A survey GNSS antenna has to stand on the robot's mast bracket. Design the post between the two.

Below is the bracket's arm, an aluminium square tube of 30 with a 2 mm wall. A 10.2 mm hole in its top marks the spot, and that top face is zero height. Above is the antenna: 320 g, 120 mm across, with a flat foot of 26 diameter and a female 5/8-11 UNC thread, 18 deep. Its foot should sit at 18, square to the arm, and tighten by hand against a firm face.

Someone may push the antenna's rim sideways with 190 N, 30 mm above its foot. It is in the open all year. 120 a year.

The antenna needs three things in a row: a place on the arm, a face to tighten against, and its thread. All are round, so the part is turned in one piece from 6061 bar, which welds to the aluminium arm.

- A 10 mm spigot, 2 mm long, drops into the arm's hole and centres the part for welding. It ends flush with the inside of the wall.
- The body is 20 mm across and 18 high. Its top is the face for the antenna's foot.
- The thread, 15.88 mm, runs over the last 10 mm, about four turns, with a 1.5 mm chamfer to start it.
- Between face and thread lies an undercut, 12.6 mm across and 4 long. Without it the thread would run out before the shoulder, and the foot wouldn't seat.

The undercut is the weakest section: 190 × 30 = 5.7 N m over 196 mm³ is 29 MPa.

CAD program (build123d, mm):

```python
"""Antenna stud."""

from math import acos, sin, tan
from build123d import *

def run(points, closed=False):
    """Lines through the points; a third number rounds that corner."""
    spots, marks = [Vector(*p[:2]) for p in points], []
    for k, (p, b) in enumerate(zip(points, spots)):
        if len(p) < 3 or not p[2]:
            marks.append((b,))
            continue
        u, v = (spots[k - 1] - b).normalized(), (spots[(k + 1) % len(spots)] - b).normalized()
        half = acos(u.dot(v)) / 2
        marks.append((b + u * (p[2] / tan(half)), b + (u + v).normalized() * (p[2] / sin(half) - p[2]), b + v * (p[2] / tan(half))))
    edges = []
    for k, mark in enumerate(marks):
        if len(mark) == 3:
            edges.append(Edge.make_three_point_arc(*mark))
        if (closed or k < len(marks) - 1) and (marks[(k + 1) % len(marks)][0] - mark[-1]).length > 1e-6:
            edges.append(Edge.make_line(mark[-1], marks[(k + 1) % len(marks)][0]))
    return edges


def outline(points):
    """A closed sketch that faces +z."""
    clockwise = sum(a[0] * b[1] - a[1] * b[0] for a, b in zip(points, [*points[1:], points[0]])) < 0
    return Face(Wire(run(points[::-1] if clockwise else points, True)))


def spun(profile):
    revolve(Plane.XZ * outline(profile), Axis.Z)


STUD_TOP = 32
ANTENNA_STUD = [(4.5, -2), (5, -1.5), (5, 0), (10, 0), (10, 18), (6.3, 18), (6.3, 22), (7.94, 22), (7.94, STUD_TOP - 1.5), (6.5, STUD_TOP)]  # 5/8-11 UNC, the surveyors' thread

with BuildPart() as stud:
    spun([(0, -2), *ANTENNA_STUD, (0, STUD_TOP)])

result = stud.part
```
